- Outlet of a pellet extruder; it lays beads about 4 mm wide.
- Datum: the barrel's flat lower end, 45 mm across.
- Barrel: M22 x 1.5 thread, 26 mm deep. The extruder screw's tip ends at that depth and must not be touched.
- A heater, 58 mm across, surrounds the barrel down to 1 mm above its end.
- Melt: PLA at 200 °C, 2 kg an hour, up to 50 bar.
- Fitters change it hot, with a spanner, without removing the heater.
- The tip runs close over the fresh print, and hits it now and then.
- 200 a year, and spares.

A 3 mm bore lays a 4 mm bead when the tip presses it slightly flat. The nozzle is turned from 42CrMo4, which stands knocks and spanners better than brass, and is drilled from both ends.

The threaded tail is 23 mm long and stops 3 mm short of the screw's tip. Inside it a 12 mm bore carries the melt down and ends in the drill's own cone, so the step to 3 mm has no flat shelf. The narrow part is 17.3 mm long. At 0.5 cm³/s and an assumed 300 Pa s it costs 128 × 300 × 0.0173 × 5·10⁻⁷ / (π × 0.003⁴) ≈ 13 bar, well under 50.

The collar seals on the barrel's end. It is 9 mm high with flats of 27 mm, wholly below the heater, where a spanner reaches it. From there the tip narrows to 6 mm, 24 mm below the barrel.

CAD program (build123d, mm):

```python
"""Nozzle."""

import math
from collections import namedtuple
from build123d import *

WAYS = {"+X": Vector(1, 0, 0), "-X": Vector(-1, 0, 0), "+Y": Vector(0, 1, 0), "-Y": Vector(0, -1, 0), "+Z": Vector(0, 0, 1), "-Z": Vector(0, 0, -1)}
Turned = namedtuple("Turned", "outer inner", defaults=((),))


def spot(axis, at, point=(0, 0)):
    """The point that lies at 'at' along an axis and has these two other coordinates."""
    k = "XYZ".index(axis[-1])
    return Vector(*point[:k], at, *point[k:])


def grid(width, height, centre=(0, 0)):
    return [(centre[0] + u * width / 2, centre[1] + v * height / 2) for u, v in ((-1, -1), (1, -1), (1, 1), (-1, 1))]


def rectangle(width, height, radius=0, centre=(0, 0)):
    return [(*p, radius) for p in grid(width, height, centre)]


NOZZLE_THREAD = 22
NOZZLE_SHANK = 23
NOZZLE_FLATS = 27
NOZZLE = Turned([(6, -24), (12, -14), (24, -9), (31, -9, -1), (31, 0), (NOZZLE_THREAD - 2.5, 0), (NOZZLE_THREAD - 2.5, 3), (NOZZLE_THREAD, 3), (NOZZLE_THREAD, NOZZLE_SHANK, -1)],
                [(3, -24), (3, -6.7), (12, -4), (12, NOZZLE_SHANK - 1.2), (16, NOZZLE_SHANK)])
KEEP = Mode.INTERSECT
Stroke = namedtuple("Stroke", "start end radius", defaults=(0,))  # a line, or an arc that turns left if its radius is positive


def strokes(corners):
    """The lines and arcs of a closed outline."""
    if isinstance(corners[0], Stroke):
        return list(corners)
    turns = []
    for before, corner, after in zip([corners[-1], *corners], corners, [*corners[1:], corners[0]]):
        here, size = Vector(*corner[:2]), corner[2] if len(corner) > 2 else 0
        if not size:
            turns.append(Stroke(corner[:2], corner[:2]))
            continue
        back, ahead = ((Vector(*p[:2]) - here).normalized() for p in (before, after))
        reach = size / math.tan(math.acos(back.dot(ahead)) / 2) if size > 0 else -size
        a, b = here + back * reach, here + ahead * reach
        turns.append(Stroke((a.X, a.Y), (b.X, b.Y), math.copysign(max(size, 0), ahead.cross(back).Z)))
    every = [s for a, b in zip(turns, [*turns[1:], turns[0]]) for s in (a, Stroke(a.end, b.start))]
    return [s for s in every if math.dist(s.start, s.end) > 1e-6]


def sketch(where, corners):
    with BuildSketch(where) as drawn:
        with BuildLine():
            for start, end, radius in strokes(corners):
                RadiusArc(start, end, -radius) if radius else Line(start, end)
        make_face()
    return drawn.sketch


def across(axis, at):
    return {"X": Plane.YZ.offset(at), "Y": Plane.XZ.offset(-at), "Z": Plane.XY.offset(at)}[axis]


def pad(axis, corners, start, end, mode=Mode.ADD):
    extrude(sketch(across(axis, min(start, end)), corners), abs(end - start), dir=WAYS["+" + axis], mode=mode)


def closed(turned):
    """The whole profile of a round piece; a bore that stops short of an end is blind."""
    outer, inner = turned
    low, high = outer[0][1], outer[-1][1]
    if not inner:
        return [(0, low), *outer, (0, high)]
    top = [] if inner[-1][1] == high else [(0, high), (0, inner[-1][1])]
    bottom = [] if inner[0][1] == low else [(0, inner[0][1]), (0, low)]
    return [*outer, *top, *inner[::-1], *bottom]


def turn(axis, profile, centre=(0, 0), mode=Mode.ADD):
    way, origin = WAYS["+" + axis], spot(axis, 0, centre)
    out = WAYS["-Y" if axis == "X" else "-X"]
    corners = [(d / 2, *rest) for d, *rest in (closed(profile) if isinstance(profile, Turned) else profile)]
    revolve(sketch(Plane(origin, out, out.cross(way)), corners), Axis(origin, way), mode=mode)


with BuildPart() as nozzle:
    turn("Z", NOZZLE)
    pad("Z", rectangle(40, NOZZLE_FLATS), -30, NOZZLE_SHANK, KEEP)

result = nozzle.part
```
